Inside a robot's hollow arm a flat cable rolls as the arm moves 240 mm, and needs a channel that keeps it off the belt and rollers. The cable has seven cores, is 5.6 mm wide and 0.8 mm thick, stands on edge, and may not bend tighter than 8 mm.

Measured from the arm's right inner wall, its front face and its lower edge: the room runs from 8 to 281 mm back, from 17.3 to 28 mm up, and 28.6 mm out from the wall. A horn on the carriage, 3.2 mm thick and 19.9 to 23.1 mm from the wall, leads the cable from below; its tip is 25.5 mm up and travels from 24 to 277 mm back. A plug under the circuit board above, 44 mm back and 11 mm from the wall, must be reached from below. The cable leaves upward behind the board, which ends 189 mm back. The channel is bonded to the arm's right inner wall with epoxy. 400 are needed a year.

The section is the same all along, so it is extruded in 6063 and sawn to 271.5 mm.

It is a shallow C, 27.5 mm wide and 10 mm deep with 1 mm walls, open downward for the horn. The inner width of 25.5 mm lets the cable turn at a radius of about 11 mm with its clips in place, clear of the 8 mm limit. Between back and lips there are 8 mm for the 5.6 mm cable. The lips, 1.5 mm each, keep the loop from dropping out and still leave 22.5 mm, so the horn runs free over the whole stroke.

Two windows are milled in the back. The front one, 36 mm long, opens the way to the board's plug. The rear one, 48 mm long, starts 192 mm from the arm's front and lets the cable rise behind the board. Both are 21.5 mm wide, which leaves 3 mm of the back on each side, and have 4 mm corners.

The model, in CadQuery:

```python
"""Y trough, drawn on end.

z runs back along the arm and starts 8.5 behind the arm's front face. y runs down and starts 27.5 above the arm's lower edge.
x runs to the right, and x = 27.5 lies on the arm's right inner wall. Y_TROUGH and Y_TROUGH_WINDOWS are measured from the arm's front face.
"""

import cadquery as cq

TROUGH_W, TROUGH_D, TROUGH_WALL, TROUGH_LIP = 27.5, 10, 1, 1.5
Y_TROUGH = (8.5, 280)
Y_TROUGH_WINDOWS = [(22, 58), (192, 240)]


def trough_body(length):
    """Its back lies on y = 0. A flat cable rolls between the two flanges, and the lips keep it in."""
    t = TROUGH_WALL
    channel = (
        cq.Workplane("XY")
        .box(TROUGH_W - 2 * t, TROUGH_D - 2 * t, length, centered=False)
        .translate((t, t, 0))
    )
    mouth = (
        cq.Workplane("XY")
        .box(TROUGH_W - 2 * (t + TROUGH_LIP), TROUGH_D - t, length, centered=False)
        .translate((t + TROUGH_LIP, t, 0))
    )
    return (
        cq.Workplane("XY")
        .box(TROUGH_W, TROUGH_D, length, centered=False)
        .edges("|Z")
        .fillet(0.5)
        .cut(channel)
        .cut(mouth)
    )


trough = trough_body(Y_TROUGH[1] - Y_TROUGH[0])
for start, end in Y_TROUGH_WINDOWS:
    window = (
        cq.Workplane("XY")
        .box(TROUGH_W - 6, TROUGH_WALL, end - start, centered=(True, False, False))
        .edges("|Y")
        .fillet(4)
        .translate((TROUGH_W / 2, 0, start - Y_TROUGH[0]))
    )
    trough = trough.cut(window)

result = trough
```
